- Covers the lower right of a machine's front, under the door for wafer cassettes. One person takes it off for service.
- Datum: the cabinet's front plane at its right edge, level with the tops of two support hooks. Positions run left and up.
- Room: the next front panel begins 337 mm to the left, and a fixed sill lies 477 mm up. The side cover starts 19 mm behind the front plane, the frame 20 mm behind it.
- Hooks: at 60 and 273 mm. Each has an upright nose 3 mm wide, 4 mm deep and 3 mm high, centred 9 mm behind the front plane.
- Fastener: a bought flush cup with a captive screw, at 65 mm left and 401 mm up. Its body is 16.8 × 26.8 mm and bears on the frame.
- Load: its own weight, and knocks from shoes.
- Clean, dry room.
- 150 a year.

A panel that hangs on hooks needs only one fastener to hold it shut. I make it a shallow tray of 1.5 mm DC01, laser-cut and folded. Flanges on all four sides stiffen the thin face and hide its cut edges, at about 2.1 kg. The corners are relieved so that the flanges fold without tearing. At 150 a year a press tool is out of the question, and this needs none.

The height is 473 mm. That leaves 4 mm under the sill, so the panel can be lifted over the 3 mm noses. The width of 333 mm leaves a 4 mm seam to the next panel. The flanges are 17.5 mm deep, 1.5 mm short of the side cover and 2.5 mm short of the frame, so the hooks and the fastener's cup set how far the panel stands out.

The lower flange has two slots of 4 × 4.4 mm for the noses, with 0.5 mm of play at each side. A window of 17 × 27 mm takes the cup.

CAD program (OpenSCAD, mm):

```openscad
// Loader front panel.

$fn = 96;
eps = 0.01;

WIDTH = 1350;
SKIRT_Z = 60;  // lower edge of the panels
BELT_Z = 535;  // their seam
LOADER_X = 1015;
THIN = 1.5;
PANEL_DEPTH = 17.5;
LATCH_Z = 461;

LOW_H = BELT_Z - 2 - SKIRT_Z;
LATCH_H = LATCH_Z - SKIRT_Z;

// Seen from outside from its lower left corner; latches and hooks are in its own coordinates.
width = WIDTH - LOADER_X - 2;
height = LOW_H;
latches = [[268, LATCH_H]];
hooks = [60, 273];

HOOK_T = 3;
HOOK_IN = 9;

// A rectangle hanging from y = 0, with its upper corners rounded.
module rounded_top(w, depth, r) {
    hull() {
        for (x = [r, w - r])
            translate([x, -r]) circle(r);
        translate([0, -depth]) square([w, 1]);
    }
}

// Sheet with a flange folded down at each end, of inside radius t.
module folded(w, depth, t) {
    difference() {
        rounded_top(w, depth, 2 * t);
        translate([t, -t]) rounded_top(w - 2 * t, depth, t);
    }
}

// A face on z = 0 with four flanges folded toward -z, and relieved corners.
module tray(width, height, depth, t) {
    relief = 2 * t + 0.5;
    gap = t + 0.2;

    translate([0, height - relief, 0])
        rotate([90, 0, 0])
            linear_extrude(height - 2 * relief) folded(width, depth, t);
    translate([relief, 0, 0])
        rotate([90, 0, 90])
            linear_extrude(width - 2 * relief) folded(height, depth, t);

    for (x = [0, width - t])
        translate([x, gap, -depth])
            cube([t, height - 2 * gap, depth - relief]);
    for (y = [0, height - t])
        translate([0, y, -depth])
            cube([width, t, depth - relief]);
}

difference() {
    tray(width, height, PANEL_DEPTH, THIN);

    for (p = latches)
        translate([p[0] - 17 / 2, p[1] - 27 / 2, -THIN - eps])
            cube([17, 27, THIN + 2 * eps]);

    for (x = hooks)
        translate([x - HOOK_T / 2 - 0.5, -eps, -HOOK_IN - 2.2])
            cube([HOOK_T + 1, THIN + 2 * eps, 2 * 2.2]);
}
```
